- Guides two pairs of rods past each other in a robot's telescopic drive shaft.
- All places count from the shaft's axis and the slider's top face.
- Own pair: Ø16 carbon tubes, 23 mm to each side along X, fixed for good, entering from the top.
- Passing pair: the same tubes, 23 mm to each side along Y. They run in bought polymer bushes with 18 mm outside, 21 mm long including a flange Ø24 × 1 that rests on the top face. The bushes are renewed every 3,000 hours.
- Torque between the pairs: up to 17 N·m, reversing.
- The slider rides on the swinging shaft, over open packs, so it should be light and need no grease.
- Number a year: 600.

Four bores on two crossed lines suggest a four-lobed plate. Each lobe is 24 mm wide, which covers the bushes' flanges and leaves 3 mm round their Ø18 bores. Material between the lobes is cut away, and a Ø14 eye opens the middle, both to save mass.

The thickness is 22 mm, so the 20 mm shank of a bush is fully backed. If one slider takes the whole torque, each bush sees 17 / 0.046 = 370 N, or 1.2 MPa over 16 × 20 mm. The polymer bears that without grease.

The slider's own rods are bonded into seats 16.2 mm across and 19 mm deep, with 0.1 mm for adhesive all round. Each takes 8.5 N·m, 8,500 / (8 × 955) = 1.1 MPa in the bond. A Ø13 ledge under each seat sets the depth.

Loads are low, so 6061-T6 is enough. Milling bores all four in one clamping, which keeps the bores parallel and in place. It does not align the bonded rods: 0.2 mm of play over a 19 mm seat lets a rod lean by 1 mm in 100 mm, enough to jam the slide. A jig must therefore hold the slider's own rods parallel to the bush bores until the adhesive has set.

The part in build123d (millimetres):

```python
"""Slider. Its own rods are bonded into the seats on top; the other pair runs through the bushes."""

import math
from build123d import *

LEAD_IN = 0.5
BOND = 0.1
ROD_TUBE, ROD_SPACING, ROD_LEDGE = (16, 12), 46, 13  # each seat ends in a ledge of this bore
SLIDER_T, SLIDER_LOBE, SLIDER_WAIST, SLIDER_EYE, SLIDER_SEAT = 22, 24, 6, 14, 19
BUSH_D = 18


def polar(r, angle):
    return r * math.cos(math.radians(angle)), r * math.sin(math.radians(angle))


def ring_of(count, diameter, start=0):
    return [polar(diameter / 2, start + 360 * k / count) for k in range(count)]


def sink(corners):
    wall = Wire.make_polygon([(r, 0, z) for r, z in [(0, 0), *corners]])
    add(Solid.revolve(Face(wall), 360, Axis.Z), mode=Mode.SUBTRACT)


def bored(d, depth, lead=0):
    """A through or flat-bottomed hole down from each current place, with a lead-in."""
    sink([*([(d / 2 + lead, 0), (d / 2, -lead)] if lead else [(d / 2, 0)]), (d / 2, -depth), (0, -depth)])


RODS_X, RODS_Y = ring_of(2, ROD_SPACING), ring_of(2, ROD_SPACING, 90)
SLIDER_BORE = ROD_TUBE[0] + 2 * BOND


def slider_outline():
    with BuildSketch() as plan:
        SlotCenterToCenter(ROD_SPACING, SLIDER_LOBE)
        SlotCenterToCenter(ROD_SPACING, SLIDER_LOBE, rotation=90)
        fillet(plan.vertices().filter_by(lambda v: math.hypot(v.X, v.Y) < ROD_SPACING / 2 - 2), SLIDER_WAIST + 1)
    return plan.sketch


with BuildPart() as slider:
    extrude(slider_outline(), -SLIDER_T)
    bored(SLIDER_EYE, SLIDER_T)
    with Locations(RODS_X):
        bored(SLIDER_BORE, SLIDER_SEAT, LEAD_IN)
        bored(ROD_LEDGE, SLIDER_T)
    with Locations(RODS_Y):
        bored(BUSH_D, SLIDER_T, LEAD_IN)

result = slider.part
```
